- **Job:** joins a plastic cowl to the plastic hood beneath it on a truck. One stands inside each flank of the cowl, and the two lift off together as one cover.
- **Datum:** the cowl's front screw hole; distances run along the flank, rearward and down.
- **Cowl:** flat upright flank, 3 mm ABS. Second screw hole 128 mm behind and 88 mm below the first. Both take M5 × 12 button-head screws from outside.
- **Hood:** ABS. Its shoulder lies 125 mm below the front hole and falls rearward by 15.6°. It is flat from 30 mm ahead of that hole to 100 mm behind it.
- **Outside:** no fastener may show on the hood's shoulder.
- **Load:** 50 N sideways at the front hole, when the cover is handled.
- **Volume:** 300 a year.

Hood and cowl are both ABS, and no screw may show on the hood's shoulder. I solvent weld the web to the hood, which asks for the same plastic, and screw the cowl to the web. It is milled from flat 10 mm sheet, so 300 a year need no tool.

The thickness takes the 9 mm of screw that remain behind the cowl's wall, in M5 threads cut through the web. It also gives the glued foot its width. 50 N at 125 mm height is 6.3 N m, and on a foot of 104 × 10 mm about 3.6 MPa.

The foot follows the 15.6° slope from 13 mm ahead of the front hole to 87 behind, inside the flat part of the shoulder. The rear hole lies beyond that, so the web reaches back to it as an arm with a slanted underside. The free corners are rounded at 8 mm.

It is the same on both faces, so one shape serves left and right.

The part in CadQuery (millimetres):

```python
"""Cowl web. Solvent welded on the hood's shoulder; x runs forward along the cowl's flank and y up, with the front screw hole at (266.4, 889)."""

import cadquery as cq

cowl_wall = 3
hood_top = 956
hood_middle = [(-179, 170), (-179, 440, 1100), (-126, 727, 26), (56, 778, 30), (88, hood_top, 20), (230, hood_top), (230, 170)]
cowl_plan = [(-260, 130), (70, 148, 50), (190, 240), (260, 240)]
cowl_marks = [(6, 889), (-122, 801)]
cowl_web_t = 10
cowl_web_x = (-80, 20)

cowl_flank = (cq.Vector(*cowl_plan[1][:2]) - cq.Vector(*cowl_plan[0])).normalized()
cowl_holes = [((x - cowl_plan[0][0]) / cowl_flank.x, z) for x, z in cowl_marks]
shoulder_from, shoulder_to = (cq.Vector(x, 0, z) for x, z, _ in hood_middle[2:4])


def shoulder_at(x):
    return shoulder_from + (shoulder_to - shoulder_from) * ((x - shoulder_from.x) / (shoulder_to.x - shoulder_from.x))


(front, high), (rear, low) = cowl_holes
inward = (cowl_wall + cowl_web_t) * cowl_flank.y
foot = [((x - cowl_plan[0][0] - inward) / cowl_flank.x, shoulder_at(x).z) for x in cowl_web_x]
cowl_web_outline = [
    *foot,
    (foot[1][0], high + 13),
    (front - 12, high + 13),
    (rear - 14, low + 10),
    (rear - 14, low - 12),
]

web = (
    cq.Workplane("XY")
    .polyline(cowl_web_outline)
    .close()
    .extrude(cowl_web_t / 2, both=True)
    # the two corners of the foot stay sharp
    .edges("|Z")
    .filter(lambda e: e.Center().y > foot[1][1] + 1)
    .fillet(8)
    .faces(">Z")
    .workplane(origin=(0, 0, 0))
    .pushPoints(cowl_holes)
    .hole(5)
)

result = web
```
